An insulated outdoor door leaf is a steel tray 32 mm deep, and its open back needs an inner skin. Inside its rim the tray measures 790.5 x 1,999 mm. The insulation ends 31 mm behind the outer face. Sizes count from the hinge axis, which lies 11 mm inside the tray's rim, toward the free edge, and up from the tray's foot, 2 mm below its inside. A fitter drops in the lower hinge pin, 51 mm long with a 15 mm head, through the skin about 42 mm in and 72 mm up. A 12 x 16 mm stay post comes out with its middle at 200 and 1,955 mm. Sixteen screws with 7 mm heads are driven through the skin into the cladding: at 109, 246, 383, 520 and 657 mm, at heights of 494 and 1,953 mm; at 75.5 mm, heights 110, 248 and 386 mm; at 690.5 mm, heights 60, 198 and 336 mm. Damp must dry out. 400 a year.

The skin closes the tray and keeps the insulation in. The tray gives the stiffness, so 1 mm is enough, and it fills the depth between 31 and 32 mm to lie flush with the rim. It is laser-cut from DX51D and stays flat; the zinc guards the side toward the insulation once it is welded in.

The outline is 788.5 x 1,997 mm, 1 mm clear of the tray's inside on each side, which the weld bridges. At the full 790.5 x 1,999 mm it would have no play, and a tray folded a few tenths narrow wouldn't take it. The openings are set out from the hinge axis. The hinge pin's window is 50 x 84 mm with 10 mm corners, so the 51 mm pin enters upright with room for the fingers. The stay post's opening is 13 x 17 mm, 0.5 mm clear on each side, with its middle 1,955 mm up.

The sixteen driver holes are 12 mm, wide enough for a screw's 7 mm head and the tip of the driver. They stay open, and air the insulation.

The model, in build123d:

```python
"""Transformer left liner.

x = 0 is the middle of the doorway: the hinge axis lies at x = -783, and the free edge toward +x.
y runs inward from the leaf's outer face. z counts from the ground, with the tray's foot at z = 163.
"""

from itertools import product as combinations_of
from build123d import *

def row(count, pitch, middle=0):
    """Evenly spaced places about a middle."""
    return [middle + (k - (count - 1) / 2) * pitch for k in range(count)]


def grid(*rows):
    return list(combinations_of(*rows))


CLEAR = {5: 5.5, 6: 6.6, 8: 9, 10: 11, 12: 13.5, 16: 18}
SCREW_PILOT = 3
LENGTH = 3600
POST = 60
PIER = 200
STOP_LIP = 32
SILL_Z, LINTEL_Z = 160, 2170
MV_DOORWAY, LV_DOORWAY = 1400, 1680
TRAFO_DOORWAY = LENGTH - 2 * POST - PIER - LV_DOORWAY
SKIN_T = 2
LINER_T = 1
LINER_PLAY = 1  # on each side, for a tray that is folded narrow
PANEL_DEPTH = 36
ROOM_VENT = (520, 330)
VENT_RIM = 20
LEAF_DEPTH = 32
LEAF_GAP = 4
MEETING_GAP = 3
THRUST_T = 3
LEAF_Z = (SILL_Z + THRUST_T, LINTEL_Z - LEAF_GAP)
PIVOT_IN = 13
LOCK_X = 108
LOCK_Z = 1160
LOCK_SCREWS = 130
ROD_W = 25
ROD_BITE = 16
GUIDE_IN = 62
ROD_TIPS = {1: LINTEL_Z - STOP_LIP + ROD_BITE, -1: SILL_Z + STOP_LIP - ROD_BITE}
STAY_Z = 2126
STAY_ON_LEAF = 200
STAY_NOSE = (12, 16)
SLAT_W = 95
SIDE_FIELD = (5, 137)
NARROW_FIELD = (4, 141)
PIER_FIELD = (1, 0)
DOOR_FIELD = {MV_DOORWAY: NARROW_FIELD, LV_DOORWAY: SIDE_FIELD, TRAFO_DOORWAY: SIDE_FIELD}
RAIL_Z = (615, 2158)
LOCK_GAP_Z = (1002, 1310)
FOOT_Z = (168, 604)
LYING_Z, LYING_PITCH, LYING_PAST = 386, 138, 28
REAR_RAIL_Z = (820, 1510)
SLAT_SCREW_IN = 42
DRIVER_HOLE = 12
LYING_SCREW_OFF, LOCK_RAIL_OFF = 25, 14.5  # from a slat's middle line
CUT = Mode.SUBTRACT
X, Y, Z = Vector(1, 0, 0), Vector(0, 1, 0), Vector(0, 0, 1)


def facing(point, z_dir, x_dir=None):
    """A place at a point, with its z axis along z_dir."""
    z_dir = Vector(z_dir)
    return Location(Plane(origin=point, x_dir=x_dir or (Y if abs(z_dir.X) > 0.1 else X), z_dir=z_dir))


def block(xs, ys, zs, mode=Mode.ADD):
    """A box between two values of x, y and z."""
    with Locations(tuple(sum(pair) / 2 for pair in (xs, ys, zs))):
        Box(*(abs(b - a) for a, b in (xs, ys, zs)), mode=mode)


def holes(points, d, axis=Z, length=20, mode=CUT):
    """Round holes along an axis, each centred on its point."""
    with Locations(*[facing(p, axis) for p in points]):
        Cylinder(d / 2, length, mode=mode)


def windows(points, width, height, axis=Z, r=3, length=20):
    """Openings with round corners, each centred on its point."""
    with BuildSketch(*[Plane(facing(p, axis)) for p in points], mode=Mode.PRIVATE) as openings:
        RectangleRounded(width, height, r)
    extrude(openings.sketch, amount=length / 2, both=True, mode=CUT)


def both(half):
    return -half, half


def pivot_x(doorway):
    return doorway / 2 - LEAF_GAP - PIVOT_IN


def field_width(field):
    return (field[0] - 1) * field[1] + SLAT_W


def slat_screws(field, y=0, x=0, locked=False, louvred=False):
    """The screws of a field about x: one at each end of each slat."""
    def ends(low, high):
        return low + SLAT_SCREW_IN, high - SLAT_SCREW_IN

    xs = row(*field, x)
    if louvred:
        return grid(xs, [y], ends(*REAR_RAIL_Z))
    if field == PIER_FIELD:
        return grid(xs, [y], ends(*RAIL_Z) + ends(*FOOT_Z))
    reach = field_width(field) / 2 + LYING_PAST - SLAT_SCREW_IN
    spots = [(x + side * reach, y, z - side * LYING_SCREW_OFF) for side, z in grid(both(1), row(3, LYING_PITCH, LYING_Z))]
    if locked:
        spots += [(xs[0] + LOCK_RAIL_OFF, y, z + side * SLAT_SCREW_IN) for side, z in zip(both(1), LOCK_GAP_Z)]
    return spots + grid(xs, [y], ends(*RAIL_Z))


def driver_holes(screws):
    """Through the liner, to the heads of the cladding's screws; they also air the insulation."""
    holes(screws, DRIVER_HOLE, Y, 3 * PANEL_DEPTH)


def vent_openings(size, heights, x=0):
    windows(grid([x], [0], heights), *size, Y, length=3 * PANEL_DEPTH)


def vent_screws(size, y, heights=(0,), x=0):
    return grid(row(2, size[0] + VENT_RIM, x), [y], heights)


def louvre_seats(size, depth, heights, x=0):
    """A liner's openings and screw holes."""
    vent_openings(size, heights, x)
    holes(vent_screws(size, depth, heights, x), SCREW_PILOT, Y)


def leaf_span(doorway, hand, inset=0):
    return hand * (MEETING_GAP / 2 + inset), hand * (doorway / 2 - LEAF_GAP - inset)


def leaf_heights(inset):
    return LEAF_Z[0] + inset, LEAF_Z[1] - inset


def rod_guides(y):
    return [(LOCK_X, y, tip - way * GUIDE_IN) for way, tip in ROD_TIPS.items()]


def leaf_screws(doorway, hand):
    return slat_screws(DOOR_FIELD[doorway], x=hand * doorway / 4, locked=hand > 0)


doorway = TRAFO_DOORWAY
hand = -1

with BuildPart() as part:
    block(leaf_span(doorway, hand, SKIN_T + LINER_PLAY), (LEAF_DEPTH - LINER_T, LEAF_DEPTH), leaf_heights(SKIN_T + LINER_PLAY))
    windows([(hand * (pivot_x(doorway) - 42), LEAF_DEPTH, LEAF_Z[0] + 72)], 50, 84, Y, r=10)  # the lower pivot pin goes in here
    windows([(hand * (pivot_x(doorway) - STAY_ON_LEAF), LEAF_DEPTH, STAY_Z - STAY_NOSE[1] / 2)], *(size + 1 for size in STAY_NOSE), Y, r=1)
    driver_holes(leaf_screws(doorway, hand))
    if hand > 0:
        holes([(LOCK_X, LEAF_DEPTH, LOCK_Z), *rod_guides(LEAF_DEPTH)], ROD_W + 0.4, Y)
        holes([(LOCK_X, LEAF_DEPTH, z) for z in row(2, LOCK_SCREWS, LOCK_Z)], CLEAR[5], Y)
    if doorway == LV_DOORWAY:
        louvre_seats(ROOM_VENT, LEAF_DEPTH, [LYING_Z], hand * doorway / 4)

result = part.part
```
